Under each leg of a narrow, tall cleanroom cart we want a bumper that is also ballast. It is clamped between the leg and a sprung caster.

- Below: the caster's 19 mm hexagon, whose top face is the datum, 120 mm above the floor. An M12 stem rises 40 mm from it.
- Above: a flat 30 mm collar on the 25 mm leg, with an M12 thread tapped 28 mm deep. At least 20 mm of the stem must engage.
- Reach at least 30 mm beyond the leg's surface all round, but stay within 65 mm of the stem's axis.
- At full spring travel the swivelling wheel comes to 5 mm below the datum.
- Weight 0.6 to 0.8 kg.
- Loads at the floor: 350 N upward, 32 mm off the stem's axis, and 250 N sideways when a wheel sticks.
- Wiped with isopropanol and pure water.
- 1,200 a year are needed.

Bumper and ballast share one solid piece, turned from 304 stainless bar. It holds 88 cm³, so it weighs 88 x 7.9 = 0.70 kg; the same piece in aluminium would weigh 0.24 kg. The steel also stands the wipes without a coating.

The thickness follows from the stem. At 18 mm, 22 mm of thread engages and the stem stops 6 mm short of the end of the tapping. The underside is flat at the datum, which keeps the 5 mm over the raised wheel.

The upper 6 mm is the bumper rim, 88 mm across, which stands 31.5 mm out from the leg. Below it a 76 mm step, 12 mm high, adds most of the weight.

The hexagon's seat is the most stressed face. Taken as a 19 mm ring round the 12.5 mm hole, it sees (250 x 120 + 350 x 32) / 547 + 350 / 161 = 77 MPa besides the clamping. A plastic disc would creep there and let the stem loosen.

The outer edges are rounded, 1.5 mm on the rim and 3 mm below, so wipes do not snag.

CAD program (build123d, mm):

```python
"""Foot disc. Bumper and low ballast in one solid piece."""

from build123d import *

DISC_D, DISC_T, DISC_EDGE = 88, 6, 1.5
STEP_D, STEP_T, STEP_EDGE = 76, 12, 3
DISC_HOLE = 12.5
UP = (Align.CENTER, Align.CENTER, Align.MIN)

with BuildPart() as disc:
    with Locations((0, 0, STEP_T)):
        Cylinder(DISC_D / 2, DISC_T, align=UP)
    fillet(disc.edges().filter_by(GeomType.CIRCLE), DISC_EDGE)
    Cylinder(STEP_D / 2, STEP_T, align=UP)
    fillet(disc.edges().sort_by(Axis.Z)[0], STEP_EDGE)
    Hole(DISC_HOLE / 2)

result = disc.part
```
